The post of a tilting welding table is a steel tube, 300 mm wide across the machine, welded upright on an 8 mm steel deck. When the table's drive brakes hard it rocks the post sideways with up to 2,450 N m. Four of these parts, two on each side, help the post's foot to resist that.

- Post and deck meet at a right angle.
- The deck reaches 85 mm beyond the post's side.
- The post is 360 mm high above the deck, and the lower 260 mm of its side are free.
- Feet and brooms pass close by.
- Both neighbours are mild steel.
- 240 a year.

Without help, the rocking load goes into a thin deck along one line of weld: 2,450 / 0.3 = 8.2 kN at each side of the post, or about 4 kN for each rib. A triangular rib spreads it outward over the deck and up the post.

I make it 60 mm long and 110 mm high, so 25 mm of deck stays free outside it. It is laser cut from 8 mm S235, as thick as the deck it is welded to, which suits an even fillet.

The tips are not brought to a point, because a feather edge would burn away under the arc: 10 mm is left at the toe and 6 mm at the top. The inner corner is square, so the weld between post and deck has to stop on either side of the rib.

The model, in FreeCAD:

```python
"""Foot rib."""

import FreeCAD as App
import Part
from FreeCAD import Vector

BOX_PLATE = 8
FOOT_RIB = (60, 110)


def plate(t, *points):
    """A flat piece on z = 0."""
    outline = Part.makePolygon([Vector(x, y, 0) for x, y in points + points[:1]])
    return Part.Face(outline).extrude(Vector(0, 0, t))


def rib(wide, high):
    return plate(BOX_PLATE, (0, 0), (wide, 0), (wide, 10), (6, high), (0, high))


result = rib(*FOOT_RIB)
Part.show(result)
```
